Design the third reduction of a four-stage robot drive. It turns freely on a fixed steel pin, 2 mm across; z runs along that pin.
- Input: an acetal pinion with 10 teeth, module 0.5, shifted out by 0.3, z −0.2 to 5.45, 11.5 mm away. Ratio 3.6.
- Output: an acetal wheel with 36 teeth, shifted in by 0.3, on the same far axis, z 5.7 to 8.4. Ratio 3.6.
- Along the pin it shares the space from z −5.2 to 8.8 with another gear 6.35 mm long, whose upper end is a 10-tooth pinion 6.3 mm across. The two together should float by about 0.4 mm.
- At stall it passes on 0.031 N m; in normal running it turns at about 160 rpm.
- Greased, indoors; 40,000 a year.

Both gears that it meshes with are acetal, so this one is PA6: unlike plastics wear each other less. A 36-tooth wheel and a 10-tooth pinion are moulded as one.

The pinion has the harder work. It carries 0.031 / 0.0025 = 12 N on 2.7 mm of common face, about 30 MPa at the root with a form factor of 0.3. It is shifted out by 0.3, which thickens its roots. The wheel sees about a quarter of that force, so 1.5 mm of width is enough.

A hub 3.7 mm across brings the length to 7.25 mm. With the 6.35 mm neighbour that fills 13.6 of the 14 mm and leaves the 0.4 mm float.

A gate mark on the hub's end would eat into that float. The gates sit instead on three small pads, 4.5 mm off the axis, outside the neighbour's pinion, where nothing touches them. The bore is 2.15 mm, with a lead-in at the pinion's end.

CAD program (CadQuery, mm):

```python
"""Cluster gear."""

import math
import cadquery as cq

PIN_D = 2  # the fixed steel pin, an ISO 2338 dowel
PIN_RUN = PIN_D + 0.15
LEAD_IN = 0.3
MODULE, PRESSURE, BACKLASH, SHIFT = 0.5, math.radians(20), 0.08, 0.3
PINION_N = 10
GEAR_N = 36
GEAR_HUB_D = 3.7
CLUSTER_FOOT, CLUSTER_LOW, CLUSTER_STEP, CLUSTER_TOP = 1.3, 3.5, 5, 8.55
GATES = 3
GATE_RING_R = 4.5
GATE_PAD_D = 1.4


def polar(radius, angle):
    return radius * math.cos(angle), radius * math.sin(angle)


def half_tooth(teeth, shift, radius):
    """Half the angle that an involute tooth takes at a radius."""
    involute = lambda a: math.tan(a) - a
    pitch_r = MODULE * teeth / 2
    thick = MODULE * (math.pi / 2 + 2 * shift * math.tan(PRESSURE)) - BACKLASH / 2
    return thick / 2 / pitch_r + involute(PRESSURE) - involute(math.acos(min(1, pitch_r * math.cos(PRESSURE) / radius)))


def spur_outline(teeth, z):
    """Involute teeth, one of them on +x; pinions are shifted out and wheels in."""
    shift = SHIFT if teeth == PINION_N else -SHIFT
    pitch_r = MODULE * teeth / 2
    root, base, tip = pitch_r + MODULE * (shift - 1.25), pitch_r * math.cos(PRESSURE), pitch_r + MODULE * (shift + 1)
    outline = cq.Workplane("XY", origin=(0, 0, z)).moveTo(*polar(root, -half_tooth(teeth, shift, root)))
    for k in range(teeth):
        mid = 2 * math.pi * k / teeth
        rising, falling = ([polar(r, mid + s * half_tooth(teeth, shift, r)) for r in (root, base, (base + tip) / 2, tip)] for s in (-1, 1))
        outline = (
            outline.lineTo(*rising[1])
            .threePointArc(rising[2], rising[3])
            .lineTo(*falling[3])
            .threePointArc(falling[2], falling[1])
            .lineTo(*falling[0])
            .threePointArc(polar(root - 0.03, mid + math.pi / teeth), polar(root, mid + 2 * math.pi / teeth - half_tooth(teeth, shift, root)))
        )
    return outline.close()


wheel = spur_outline(GEAR_N, CLUSTER_LOW).extrude(CLUSTER_STEP - CLUSTER_LOW)
pinion = spur_outline(PINION_N, CLUSTER_STEP).extrude(CLUSTER_TOP - CLUSTER_STEP)
hub = cq.Workplane("XY", origin=(0, 0, CLUSTER_FOOT)).circle(GEAR_HUB_D / 2).extrude(CLUSTER_LOW - CLUSTER_FOOT)
pads = (
    cq.Workplane("XY", origin=(0, 0, CLUSTER_FOOT))
    .polarArray(GATE_RING_R, 0, 360, GATES)
    .circle(GATE_PAD_D / 2)
    .extrude(CLUSTER_LOW - CLUSTER_FOOT)
)

result = (
    wheel.union(pinion)
    .union(hub)
    .union(pads)
    .faces(">Z")
    .workplane(origin=(0, 0, CLUSTER_TOP))
    .cskHole(PIN_RUN, PIN_RUN + 2 * LEAD_IN, 90)
)
```
